Two of a racing quadcopter's four rotors need this propeller, which turns anticlockwise seen from above; 10,000 a year, plus spares.

- Diameter 65 mm; neighbouring shafts are 74.2 mm apart.
- It goes on a plain steel shaft of 1.495 mm, which stands 4.9 mm out of the motor's hub. The hub turns with it.
- Pilots must be able to change it without undoing screws.
- Speed up to 42,000 rpm, with 6.4 mN m available. At least 0.7 N of lift is wanted at nine tenths of that speed.
- It is used outdoors, on damp grass, and hits things.
- The moulder fills stiff-flowing plastics only down to 1 mm.

I mould it in polycarbonate, which stays stiff when damp and bends before it breaks. The press sets the blade at 1.05 mm, a little thick for good lift; I estimate 0.9 N at full speed, still to be tested.

Two blades twist from 28 degrees at the hub to 11 at the tip, and are widest, 7.5 mm in plan, at 15 mm radius. Each weighs 0.24 g and pulls with about 79 N at full speed. That is about 17 MPa at the root, well under the material's 60.

The 4.3 mm hub has a blind bore of 1.485 mm, 4.2 mm deep. The shaft's end stops on its floor, which leaves 0.7 mm over the motor's hub. The 0.01 mm of interference strains the plastic by 0.7 %, which it can bear for good. Three small crush ribs grip where a bore comes out wide, and a flared mouth guides the shaft in.

The model, in build123d:

```python
"""Propeller CCW. Z points up from the underside of its hub, 0.7 over the motor's hub; SHAFT_TOP and PROP_Z count from the motor's foot."""

import functools
import math
from build123d import *

BEARING_BORE = 1.5
SHAFT_D = BEARING_BORE - 0.005  # the motor's shaft, which slides through its ball bearings
SHAFT_TOP = 15.6
PROP_D, PROP_Z, PROP_HUB_D, PROP_HUB_H = 65, 11.4, 4.3, 7.6
PROP_BORE, PROP_BORE_H = SHAFT_D - 0.01, SHAFT_TOP - PROP_Z  # the shaft's end stops on the floor of the bore
RIBS, RIB_D, RIB_PRESS = 3, 0.4, 0.1  # the bore is as tight as the hub bears; crush ribs grip where it comes out wider
BLADE_Z, BLADE_NOSE, BLADE_TAIL = 4.3, 0.5, 1.1  # the last two: lengths of the rounded edges
BLADE_T = 1.05  # blades of about 0.6 are under the shop's least wall in polycarbonate
BLADE = [  # radius, leading edge, trailing edge, rise, angle, camber
    (0.6, 1.8, -1.8, 0, 28, 0.1),
    (4, 2.4, -2.6, 0, 27, 0.2),
    (9, 3.1, -3.7, 0, 23, 0.3),
    (15, 3.4, -4.1, 0.05, 19, 0.35),
    (21, 3.2, -3.8, 0.15, 16, 0.3),
    (27, 2.6, -3, 0.35, 13, 0.2),
    (PROP_D / 2, 1.7, -2, 0.7, 11, 0.1),
]


def profile(*points):
    """The half outline of a turned piece, as (radius, height), ready to revolve about Z."""
    with BuildSketch(Plane.XZ) as outline:
        Polygon(*points, align=None)
    return outline.sketch


def camber_line(row, y):
    """The point of the blade's middle surface at one radius, y ahead of its axis."""
    x, lead, trail, rise, angle, camber = row
    from_middle = (2 * y - lead - trail) / (lead - trail)
    return Vector(x, y, BLADE_Z + rise + y * math.tan(math.radians(angle)) + camber * (0.5 - from_middle ** 2))


def blade_section(row):
    _, lead, trail, _, angle, _ = row
    half = Vector(0, 0, BLADE_T / 2 / math.cos(math.radians(angle)))
    front, back = lead - BLADE_NOSE, trail + BLADE_TAIL
    line = [camber_line(row, y) for y in (front, (front + back) / 2, back)]
    nose, tail = camber_line(row, lead + BLADE_NOSE / 3), camber_line(row, trail - BLADE_TAIL / 3)
    return Wire([Edge.make_spline([p + half for p in line], parameters=[0, 1, 2]), Edge.make_bezier(line[2] + half, tail + half * 0.6, tail - half * 0.6, line[2] - half),
                 Edge.make_spline([p - half for p in line[::-1]], parameters=[0, 1, 2]), Edge.make_bezier(line[0] - half, nose - half, nose + half, line[0] + half)])


def propeller_hub():
    r, band = PROP_HUB_D / 2, 1.4
    section = profile((0, 0), (r - 0.06, 0), (r, BLADE_Z - band), (r, BLADE_Z + band), (r - 0.05, PROP_HUB_H), (0, PROP_HUB_H))
    with BuildPart() as hub:
        revolve(section)
        fillet(hub.edges().group_by(Axis.Z)[-1], 0.5)
    return hub.part


def propeller_bore():
    mouth = profile((0, -1), (PROP_BORE / 2 + 0.25, -1), (PROP_BORE / 2 + 0.25, 0), (SHAFT_D / 2 - RIB_PRESS, 0.5), (0, 0.5))
    with BuildPart() as bore:
        with BuildSketch():
            Circle(PROP_BORE / 2)
            with PolarLocations((SHAFT_D - RIB_PRESS + RIB_D) / 2, RIBS):
                Circle(RIB_D / 2, mode=Mode.SUBTRACT)
        extrude(amount=PROP_BORE_H)
        revolve(mouth)
    return bore.part


@functools.cache
def propeller_body():
    blade, hub = Solid.make_loft([blade_section(row) for row in BLADE]), propeller_hub()
    with BuildPart() as body:
        add(hub)
        with PolarLocations(0, 2):
            add(blade)
    return body.part


body, bore = propeller_body(), propeller_bore()
with BuildPart() as propeller:
    add(body)
    add(bore, mode=Mode.SUBTRACT)

result = propeller.part
```
